The shaft carries a focus knob at each end and drives a rack under a telescope's eyepiece tube.

Positions are from the shaft's middle, the same both ways. The rack is 10 mm wide, module 0.6, 20 degree pressure angle, with its pitch line 4.8 mm from the shaft's axis. A flat spring presses on the shaft between 14 and 19.5 mm with 10 N. Open plastic seats, 6.1 mm in diameter, lie from 19.8 to 23.5 mm; the shaft is laid into them from the side, and they must also locate it endways.

Each knob starts at 44 mm, has an 8.2 mm bore with a flat 3.1 mm from the axis, 7 mm deep, and is held by an M3 screw from outside.

Worst load: 20 N at the rim of a 39 mm knob, against a stop. Damp air. 30,000 a year.

The distance to the rack settles the gear: 2 × 4.8 / 0.6 = 16 teeth. A knob forced against its stop gives 20 × 19.5 = 390 Nmm, or 81 N at the teeth. Over a 10 mm face that bends them with about 46 MPa, comfortable for free-cutting brass, which also turns, hobs and taps quickly. Nickel plating keeps it from tarnishing.

Shaft and pinion are one piece, so nothing can slip. The journals are 6 mm in diameter and the ends 8 mm, both below the teeth's root diameter of 8.1 mm, so the hob runs out freely on either side. The steps from 6 to 8 mm stand at 23.7 mm, 0.2 mm outside the seats, and locate the shaft endways.

Each end has a flat 8 mm long, 3 mm from the axis, that drives the knob, and an M3 thread 8 mm deep. Overall length is 102 mm.

The part in CadQuery (millimetres):

```python
"""Pinion shaft."""

from math import asin, cos, degrees, pi, radians, sin, sqrt
import cadquery as cq

MODULE = 0.6
TEETH = 16
GEAR_W = 10
JOURNAL_D, JOURNAL_END, SHAFT_D, SHAFT_END, FLAT, FLAT_L, END_TAP = 6, 23.7, 8, 51, 3, 8, 8


def polar(r, turn):
    return r * cos(radians(turn)), r * sin(radians(turn))


def make_gear():
    pitch_r = MODULE * TEETH / 2
    base, tip, root = pitch_r * cos(radians(20)), pitch_r + MODULE, pitch_r - 1.25 * MODULE

    def involute(r):
        return degrees(sqrt(max(r * r - base * base, 0)) / base) - degrees(pi / 2 - asin(min(base / r, 1)))

    def flank(r, way, turn):
        return polar(r, turn + way * (90 / TEETH - 0.2 + involute(pitch_r) - involute(r)))

    pitch = 360 / TEETH
    outline = cq.Workplane("XY", origin=(0, 0, -GEAR_W / 2)).moveTo(*flank(root, -1, 0))
    for i in range(TEETH):
        turn = i * pitch
        outline = (
            outline.lineTo(*flank(base, -1, turn))
            .threePointArc(flank(pitch_r + 0.1, -1, turn), flank(tip, -1, turn))
            .threePointArc(polar(tip, turn), flank(tip, 1, turn))
            .threePointArc(flank(pitch_r + 0.1, 1, turn), flank(base, 1, turn))
            .lineTo(*flank(root, 1, turn))
            .threePointArc(polar(root, turn + pitch / 2), flank(root, -1, turn + pitch))
        )
    return outline.close().extrude(GEAR_W)


def make_pinion_shaft():
    r, tapped = SHAFT_D / 2, SHAFT_END - END_TAP
    flat = cq.Workplane("XY", origin=(FLAT, 0, SHAFT_END - FLAT_L)).box(
        SHAFT_D, 2 * SHAFT_D, 2 * FLAT_L, centered=(False, True, False)
    )
    return (
        cq.Workplane("XZ")
        .polyline([
            (1.5, SHAFT_END), (r - 0.4, SHAFT_END), (r, SHAFT_END - 0.4), (r, JOURNAL_END),
            (JOURNAL_D / 2, JOURNAL_END), (JOURNAL_D / 2, 0), (0, 0),
            (0, tapped - 3.7), (1.25, tapped - 3), (1.25, tapped), (1.5, tapped),
        ])
        .close()
        .revolve(360, (0, 0, 0), (0, 1, 0))
        .cut(flat)
        .mirror("XY", union=True)
        .union(make_gear())
    )


result = make_pinion_shaft()
```
